- Links shoulder and elbow of a 1.45 m robot arm, standing to their right. Datum: shoulder axis, where it crosses the robot's middle plane; Z up the arm, X forward, Y left.
- Shoulder axle: face at Y −141, spigot 100 × 4, bore 60, twelve M10 and three 10 mm dowels on an 80 circle. Peak 1,582 N m.
- Elbow axle, at Z 700: face at Y −112, spigot 70 × 4, bore 40, nine M8 and three 8 mm dowels on a 55 circle. Peak 558 N m.
- A lead bundle, 15 mm thick, comes through one axle and leaves through the other. It must be tied at two places between them, within reach of a hand.
- Shoulder stops: two pads on the gear case, centred 134 from the axis, Y −140 to −116, with faces 101° behind and 131° ahead of upright. They stop the arm at 92° and 122°, with 30 kN.
- Elbow stop: a polyurethane ring 65 across at X −17, Z 582, on an 18 mm pin; 7.6 kN.
- At each joint's zero a 6 mm gauge pin passes through the arm into a hole in the gear case beside it: at X 0, Z −80 (case face at Y −134) and at X −66, Z 700 (case face at Y −105.5).
- A collision buffer, 48 × 58, faces forward at Z 573.
- Every kilogram loads the shoulder. Dusty room; 800 a year.

Weight and a passage for the leads both call for a hollow beam, so I cast it in A356 round a sand core. The section shrinks from 124 × 99 mm near the shoulder to 94 × 68 mm at the elbow, with 8 mm walls. The shoulder's full peak torque gives at most about 24 MPa halfway up, and a run-in at its stop, 30 kN × 0.134 m = 4.0 kN m, at most about 60 MPa.

Each hub has a floor, 15 or 16 mm thick, between axle and screw heads. The heads need a steel ring under them on this soft metal, so the floors are faced for one. The hubs open outward, 104 and 80 mm wide, for spanner and leads.

Two cast bars cross the inside, each with a horn to tie the bundle to. The upper one is out of reach from the hubs, so a hatch of 52 × 120 mm lies over it.

A lug 18° wide runs between the shoulder's pads. On a plain 8 mm wall, 30 kN would act 17 mm from the wall's middle and tilt the lug with 510 N m, which gives about 200 MPa beside its foot, and sand-cast A356-T6 yields at about 165 MPa. So the wall under it is thickened inward to about 14 mm, from the hub up to Z 175 and across to both side walls, and then slopes back to 8 mm. The force now acts 20 mm from the wall's middle, with 600 N m, but the stress is down to about 80 MPa, for about 0.2 kg more. The elbow ring's pin sits in a boss that runs into the rear wall. A raised pad takes the buffer.

CAD program (build123d, mm):

```python
"""Lower arm."""

import math
from collections import namedtuple
from build123d import *

Turned = namedtuple("Turned", "start outside inside edge mouth", defaults=((), 0.5, 0.3))  # steps are (diameter, end); bore 0 is solid; chamfers outside and inside
Cut = namedtuple("Cut", "kind way level spots steps")  # the tool comes from way; steps are (diameter, depth under level)
FIT = "fit"  # marks a step that is bored to size and has a lead-in
LEAD_IN, SPOT_FACE = 0.5, 2
PITCH = {3: 0.5, 4: 0.7, 5: 0.8, 6: 1, 8: 1.25, 10: 1.5, 12: 1.5, 16: 2}  # M12 is a fine thread
CLEARANCE = {3: 3.4, 4: 4.5, 5: 5.5, 6: 6.6, 8: 9, 10: 11, 16: 18}
CENTRE = [(0, 0)]


def polar(radius, angle, centre=(0, 0)):
    return centre[0] + radius * math.cos(math.radians(angle)), centre[1] + radius * math.sin(math.radians(angle))


def ring(radius, angles, centre=(0, 0)):
    return [polar(radius, angle, centre) for angle in angles]


def corners(u0, u1, v0, v1, radius):
    return [(u, v, radius) for u in (u0 + radius, u1 - radius) for v in (v0 + radius, v1 - radius)]


def grid(us, vs):
    return [(u, v) for u in us for v in vs]


def bored(way, level, spots, *steps):
    return Cut("bore", way, level, spots, steps)


def drilled(way, level, spots, diameter, depth):
    return Cut("drill", way, level, spots, [(diameter, depth)])


def tapped(way, level, spots, size, depth):
    return Cut("tap", way, level, spots, [(size, depth), (size - PITCH[size], depth + 2 * PITCH[size])])


def reamed(way, level, spots, diameter, depth, beyond=1):
    return Cut("ream", way, level, spots, [(diameter, depth), (diameter - (0.25 if diameter > 13 else 0.2), depth + beyond)])


LOWER_ARM = 700
RANGES = ((-180, 180), (-90, 120), (-245, 65), (-200, 200), (-115, 115), (-400, 400))
DIAGONALS = (45, 135, 225, 315)
ZERO_PIN = 6
ZERO_LUG = 10
OVERRUN = 2  # degrees from the end of a joint's range to its mechanical stop
DAMPER, DAMPER_PIN = (20, 65, 20), Turned(-25, [(18.04, 0), (20, 20), (24, 22)], edge=0.8)  # the elbow's stop
BLEND, SMALL_BLEND = 6, 3
POST = 5
HORN = 22
AXLE_2_END = -141
AXLE_3_END = -112
AXLE_SPIGOT = 4
AXLE_GAPS = (0, 120, 240)
AXLE_BORE, AXLE_CIRCLE, AXLE_PIN, AXLE_RING = 60, 40, (10, 24), 100
ELBOW_AXLE_BORE, ELBOW_AXLE_CIRCLE, ELBOW_AXLE_PIN, ELBOW_AXLE_RING = 40, 27.5, (8, 24), 72
AXLE_BOLTS, AXLE_DOWELS = ring(AXLE_CIRCLE, [gap + angle for gap in AXLE_GAPS for angle in (21, 47, 73, 99)]), ring(AXLE_CIRCLE, AXLE_GAPS)
ELBOW_AXLE_BOLTS, ELBOW_AXLE_DOWELS = ring(ELBOW_AXLE_CIRCLE, [gap + angle for gap in AXLE_GAPS for angle in (28, 60, 92)]), ring(ELBOW_AXLE_CIRCLE, AXLE_GAPS)
STOP_LUG_HALF, STOP_LUG_END = 9, -119  # degrees; y
STOP_LUG = [(*polar(3, 90 + side * (STOP_LUG_HALF - 90), polar(reach, 90 + side * STOP_LUG_HALF)), 3) for reach in (110, 152) for side in (1, -1)]
LUG_WALL, LUG_WALL_FACE = corners(-70, 70, 10, 186, 14), -157  # thickens the wall under the stop lug to about 14
ZERO_2 = (0, -80)
ARM_ROWS = [(0, -236, -146, 60), (190, -240, -141, 62), (350, -215, -129, 58), (520, -192, -119, 52), (700, -188, -120, 47)]  # z, outer y, inner y, half depth
ARM_WALL, ARM_CORNER, ARM_RIDGE = 8, 13, 4
ARM_BEAD = (6, 1.5)  # width and height of the fettling strip on the ridge
ELBOW = (0, LOWER_ARM)
LOW_HUB_RADIUS, LOW_HUB_OUT, LOW_HUB_IN, LOW_HUB_MOUTH = 70, -248, AXLE_2_END + AXLE_SPIGOT, 104
TOP_HUB_RADIUS, TOP_HUB_OUT, TOP_HUB_IN, TOP_HUB_MOUTH = 57, -208, AXLE_3_END + AXLE_SPIGOT, 80
LOW_HUB_FLOOR, TOP_HUB_FLOOR = -158, -130
LOW_CAP_SCREWS = ring(57.5, DIAGONALS)
TOP_CAP_SCREWS = ring(45.5, DIAGONALS)
ARM_POSTS = [(-214, 100, -HORN), (-164, 422, HORN)]
HATCH, HATCH_AT, HATCH_SLANT, HATCH_RIM = corners(-26, 26, -60, 60, 12), (0, -206, 435), 7.5, 13
HATCH_SCREWS = grid((-32, 32), (-44, 0, 44)) + grid([0], (-66, 66))
ARM_DISCS = [((0, 350, 42), -123), ((28, 192, 13), -136)]
BUFFER_AT = (-155, 573)
BUFFER_SEAT = 55
ARM_BOLT_AT, ARM_BOLT_SEAT = (-66, 168), -150
ZERO_3, ZERO_THICK = (-66, 0), 11
ELBOW_LUG = (122, -18, 16)
LUG_ARM, LUG_ANGLE = math.hypot(*ELBOW_LUG[:2]), math.degrees(math.atan2(ELBOW_LUG[1], ELBOW_LUG[0]))
LUG_TO_DAMPER = 180 - OVERRUN - (RANGES[2][1] - RANGES[2][0]) / 2
LUG_ALONG, LUG_ASIDE = polar(LUG_ARM, LUG_TO_DAMPER)
DAMPER_ARM = LUG_ALONG + math.sqrt((ELBOW_LUG[2] + DAMPER[1] / 2) ** 2 - LUG_ASIDE ** 2)
DAMPER_3, DAMPER_3_SEAT = polar(DAMPER_ARM, LUG_ANGLE + 180 - sum(RANGES[2]) / 2, ELBOW), -117
DAMPER_BOSS = [(DAMPER_3[0] - back, DAMPER_3[1], 18) for back in (0, 10)]  # it runs into the arm's rear wall
ARM_ZEROS = {LOW_HUB_IN: ZERO_2, TOP_HUB_IN: (ZERO_3[0], LOWER_ARM)}
ARM_CUTS = [
    bored("+Y", DAMPER_3_SEAT + SPOT_FACE, [DAMPER_3], (DAMPER[1] + 3, SPOT_FACE), (18, SPOT_FACE + 1 - DAMPER_PIN.start, FIT)),
    *[reamed("+Y", level, [spot], ZERO_PIN, ZERO_THICK + 1) for level, spot in ARM_ZEROS.items()],
    bored("+Y", LOW_HUB_IN, CENTRE, (100, AXLE_SPIGOT, FIT), (AXLE_BORE, 22)),
    drilled("+Y", AXLE_2_END, AXLE_BOLTS, CLEARANCE[10], 18),
    reamed("+Y", AXLE_2_END, AXLE_DOWELS, AXLE_PIN[0], 17),
    bored("+Y", TOP_HUB_IN, [ELBOW], (70, AXLE_SPIGOT, FIT), (ELBOW_AXLE_BORE, 23)),
    drilled("+Y", AXLE_3_END, [(u, LOWER_ARM + v) for u, v in ELBOW_AXLE_BOLTS], CLEARANCE[8], 19),
    reamed("+Y", AXLE_3_END, [(u, LOWER_ARM + v) for u, v in ELBOW_AXLE_DOWELS], ELBOW_AXLE_PIN[0], 18),
    tapped("+Y", ARM_BOLT_SEAT, [ARM_BOLT_AT], 8, 19),
    bored("-Y", LOW_HUB_FLOOR, CENTRE, (AXLE_RING + 2, SPOT_FACE)),
    bored("-Y", TOP_HUB_FLOOR, [ELBOW], (ELBOW_AXLE_RING + 2, SPOT_FACE)),
    tapped("-Y", LOW_HUB_OUT, LOW_CAP_SCREWS, 4, 10),
    tapped("-Y", TOP_HUB_OUT, [(u, LOWER_ARM + v) for u, v in TOP_CAP_SCREWS], 4, 10),
    tapped("+H", 0, HATCH_SCREWS, 4, 12),
    tapped("+X", BUFFER_SEAT, [BUFFER_AT], 6, 16),
]
SEAM_Y = 66
SEAM_SLANT = 18
SEAM = Plane(origin=(0, SEAM_Y, 0), x_dir=(*polar(1, SEAM_SLANT), 0), z_dir=(*polar(1, SEAM_SLANT - 90), 0))
HATCH_FACE = Plane(origin=HATCH_AT, x_dir=(1, 0, 0), z_dir=(0, *polar(1, 180 - HATCH_SLANT)))
SIDES = {"X": (Plane.YZ, 1), "Y": (Plane.XZ, -1), "Z": (Plane.XY, 1), "S": (SEAM, -1), "H": (HATCH_FACE, 1)}  # H runs square to the arm's hatch; S isn't used here
CUT = Mode.SUBTRACT


def across(axis, level):
    """The sketch plane across an axis at that coordinate."""
    plane, sense = SIDES[axis]
    return plane.offset(sense * level)


def toward(way):
    plane, sense = SIDES[way[1]]
    return plane.z_dir * (sense if way[0] == "+" else -sense)


def mouths(way, level, spots):
    """A place at each spot of a face, with z pointing out of the face."""
    plane = across(way[1], level)
    return [Plane(plane.from_local_coords(spot), plane.x_dir, toward(way)).location for spot in spots]


def band(circles, grow=0):
    """The face inside a band drawn round the circles; a tuple of outlines gives their union."""
    if isinstance(circles, tuple):
        first, *others = [band(outline, grow) for outline in circles]
        return first.fuse(*others).clean().face()
    outmost = [max(circles, key=lambda c: c[0] * u + c[1] * v + c[2]) for u, v in ring(1, [k / 2 + 0.1 for k in range(720)])]
    rim = [circle for circle, before in zip(outmost, outmost[-1:] + outmost) if circle != before]
    if not rim:
        u, v, radius = outmost[0]
        return Face(Wire.make_circle(radius + grow, Plane((u, v, 0))))
    leaves = [math.degrees(math.atan2(b[1] - a[1], b[0] - a[0]) - math.acos((a[2] - b[2]) / math.dist(a[:2], b[:2]))) for a, b in zip(rim, rim[1:] + rim)]
    pieces = []
    for circle, after, start, end in zip(rim, rim[1:] + rim, leaves[-1:] + leaves, leaves):
        arc = ring(circle[2] + grow, (start, start + (end - start) % 360 / 2, end), circle)
        pieces += [Edge.make_three_point_arc(*arc), Edge.make_line(arc[-1], polar(after[2] + grow, end, after))]
    return Face(Wire(pieces))


def extruded(axis, outline, start, end, edge=0, draft=0, grow=0):
    """An outline extruded from start to end along the axis, with draft, and rounded at its far edge."""
    way = toward(("+" if end > start else "-") + axis)
    with BuildPart(mode=Mode.PRIVATE) as feature:
        sketch = across(axis, start) * band(outline, grow)
        if draft:
            loft([sketch, across(axis, end) * band(outline, grow - abs(end - start) * math.tan(math.radians(draft)))], ruled=True)
        else:
            extrude(sketch, abs(end - start), dir=way)
        if edge:
            fillet(feature.faces().sort_by(Axis((0, 0, 0), way))[-1].edges(), edge)
    return feature.part


def boss(axis, outline, start, end, mode=Mode.ADD, **options):
    add(extruded(axis, outline, start, end, **options), mode=mode)


def studs(axis, spots, radius, start, end, mode=Mode.ADD, **options):
    add([extruded(axis, [(*spot, radius)], start, end, **options) for spot in spots], mode=mode)


def blend(radius):
    """Rounds the inside corner where the last feature meets the body."""
    fillet(edges(Select.NEW), radius)


def spun(points):
    """The solid that a (radius, height) outline sweeps round Z."""
    with BuildPart(mode=Mode.PRIVATE) as feature:
        with BuildSketch(Plane.XZ):
            Polygon(*[p for p, before in zip(points, points[-1:] + points) if p != before], align=None)
        revolve(axis=Axis.Z)
    return feature.part


def machine(cuts):
    """Bores, drills, reams and taps the listed holes."""
    tools = []
    for cut in cuts:
        points, top = [(0, 0)], 0
        for diameter, depth, *fit in cut.steps:
            points += [(diameter / 2 + LEAD_IN, -top), (diameter / 2, -top - LEAD_IN)] if fit else [(diameter / 2, -top)]
            points.append((diameter / 2, -depth))
            top = depth
        point = 0 if cut.kind == "bore" else diameter / 2 * math.tan(math.radians(20))
        tool = spun(points + [(0, -top - point)])
        tools += [place * tool for place in mouths(cut.way, cut.level, cut.spots)]
    if tools:
        add(tools, mode=CUT)


def arm_beam(wall):
    """The beam's skin, or with a wall the room in it; a ridge runs along the parting line."""
    sections = []
    for z, outer, inner, half in ARM_ROWS:
        x, r = half - ARM_CORNER, ARM_CORNER
        outline = corners(ARM_RIDGE - half, half - ARM_RIDGE, outer, inner, r) + [(side * x, (outer + inner) / 2, r) for side in (1, -1)]
        sections.append(across("Z", z) * band(outline, -wall))
    with BuildPart() as beam:
        loft(sections, ruled=True)
    return beam.part


def arm_bead():
    width, height = ARM_BEAD
    with BuildPart() as bead:
        for z, outer, inner, half in ARM_ROWS:
            with BuildSketch(Plane.XY.offset(z)), Locations((0, (outer + inner) / 2)):
                Rectangle(2 * (half + height), width)
        loft(ruled=True)
    return bead.part


def lower_arm_casting():
    y, z = BUFFER_AT
    with BuildPart() as room:
        add(arm_beam(ARM_WALL))
        studs("Y", CENTRE, LOW_HUB_RADIUS - 4, LOW_HUB_IN, LOW_HUB_FLOOR, mode=CUT)
        studs("Y", [ELBOW], TOP_HUB_RADIUS - 4, TOP_HUB_IN, TOP_HUB_FLOOR, mode=CUT)
        boss("Y", LUG_WALL, ARM_ROWS[0][2], LUG_WALL_FACE, draft=45, mode=CUT)
        studs("Y", CENTRE, LOW_HUB_MOUTH / 2, LOW_HUB_OUT, LOW_HUB_FLOOR)
        studs("Y", [ELBOW], TOP_HUB_MOUTH / 2, TOP_HUB_OUT, TOP_HUB_FLOOR)
        for u, v, horn in ARM_POSTS:
            studs("X", [(u, v)], POST, -70, 70, mode=CUT)
            studs("Z", [(0, u)], POST - 1, v, v + horn, edge=2, mode=CUT)
    with BuildPart() as arm:
        add(arm_beam(0))
        studs("Y", CENTRE, LOW_HUB_RADIUS, LOW_HUB_IN, LOW_HUB_OUT, edge=6)
        blend(BLEND)
        studs("Y", [ELBOW], TOP_HUB_RADIUS, TOP_HUB_IN, TOP_HUB_OUT, edge=6)
        blend(BLEND)
        for disc, level in ARM_DISCS[::-1]:
            boss("Y", [disc], level - 10, level, edge=2)
        blend(SMALL_BLEND)
        boss("Y", [ARM_DISCS[0][0]], ARM_DISCS[0][1] + 2, ARM_DISCS[0][1] - 3, edge=2, grow=-6, mode=CUT)
        boss("X", corners(y - 25, y + 25, z - 30, z + 30, 7), BUFFER_SEAT - 14, BUFFER_SEAT)
        blend(SMALL_BLEND)
        boss("Y", [(*ARM_BOLT_AT, 11), (ARM_BOLT_AT[0] + 22, ARM_BOLT_AT[1], 20)], ARM_BOLT_SEAT, ARM_BOLT_SEAT - 32, edge=4)
        blend(BLEND)
        for (level, spot), hub in zip(ARM_ZEROS.items(), (CENTRE[0], ELBOW)):
            boss("Y", [(*spot, ZERO_LUG), (*hub, 2 * ZERO_LUG)], level, level - ZERO_THICK, edge=2)
        boss("Y", STOP_LUG, ARM_ROWS[0][2], STOP_LUG_END, edge=1)
        blend(SMALL_BLEND)
        boss("H", HATCH, -ARM_WALL, 0, grow=HATCH_RIM)
        add(arm_bead())
        add(room.part, mode=CUT)
        boss("H", HATCH, 0, -2 * ARM_WALL, mode=CUT)
        boss("Y", DAMPER_BOSS, DAMPER_3_SEAT + SPOT_FACE, DAMPER_3_SEAT + DAMPER_PIN.start - 5, edge=4)
    return arm.part


casting = lower_arm_casting()
cuts = ARM_CUTS

with BuildPart() as piece:
    add(casting)
    machine(cuts)

result = piece.part
```
